Each of two microphones in a talking desk device listens through a hole in its circuit board. Sound must reach that hole from the front only. 100,000 pieces a year.

Datum: the axis of the microphone's hole, 0.5 mm across.
- In front lies a mesh on a flat face, behind it the flat board, 2.5 mm apart.
- Two guide ribs leave 6.6 mm between them, centred on the axis.
- Across the other way, the room runs from 2.1 mm on the display's side to 2.1 mm on the outer side.
- The sound opening in front is 1.6 mm across, its centre 0.65 mm towards the display.
- It must seal on both faces without pushing the board hard, and assemblers should not have to look which way it goes in.

A soft block with a bore seals both faces at once. Silicone of 30 Shore A, compression moulded, keeps the push on the board low.

It is 3.1 mm tall when free. In the 2.5 mm gap it is squeezed by 0.6 / 3.1 = 19 percent, enough to follow both surfaces.

The middle band, 4 x 6.4 mm and 1 mm high, fits between the ribs with 0.1 mm a side and keeps the bore on the axis. Both ends taper to a face 3.7 mm square. The taper leads the block in and leaves it room to bulge when squeezed.

The bore is 2.1 mm, wide enough to overlap the offset opening in front. At the board, 0.8 mm of sealing face is left round it. At the mesh, the opening reaches 0.65 + 0.8 = 1.45 mm from the axis on the display's side, past the bore, and leaves 1.85 - 1.45 = 0.4 mm there. The play of the block, 0.1 mm, and of the mesh, 0.15 mm, can come off that, so this is where a leak would start. Top and bottom are alike and so are left and right, so it goes in with either face up and either way round. But it also drops in on its side, 3.1 mm wide in a room of 4.2 mm, and then blocks the sound: the assembler must see the bore before the board goes on. That misses the need that nobody should have to look. What must change is the assembly: before the board goes on, a blunt pin 1.5 mm across and 2 mm long, too short to reach the mesh, is tried in each block. It drops into the bore of one that lies right and stops on one that lies on its side.

CAD program (CadQuery, mm):

```python
"""Microphone seal."""

import cadquery as cq

DIE_R = 0.5
SEAL_W, SEAL_L, SEAL_H, SEAL_BAND = 4, 6.4, 3.1, 1  # free sizes: it is squeezed by a fifth
SEAL_LAND, SEAL_BORE = 3.7, 2.1

# A block between the mesh and the flat board, alike from both ends. Its ends taper, which leads it in and leaves it room to bulge
ramp = (SEAL_H - SEAL_BAND) / 2
land = cq.Sketch().rect(SEAL_LAND, SEAL_LAND).vertices().fillet(DIE_R)
band = cq.Sketch().rect(SEAL_W, SEAL_L).vertices().fillet(DIE_R)
seal = (
    cq.Workplane("XY")
    .placeSketch(
        land,
        band.moved(cq.Location((0, 0, ramp))),
        band.moved(cq.Location((0, 0, SEAL_H - ramp))),
        land.moved(cq.Location((0, 0, SEAL_H))),
    )
    .loft(ruled=True)
    .faces(">Z")
    .workplane(origin=(0, 0, SEAL_H))
    .hole(SEAL_BORE)
)

result = seal
```
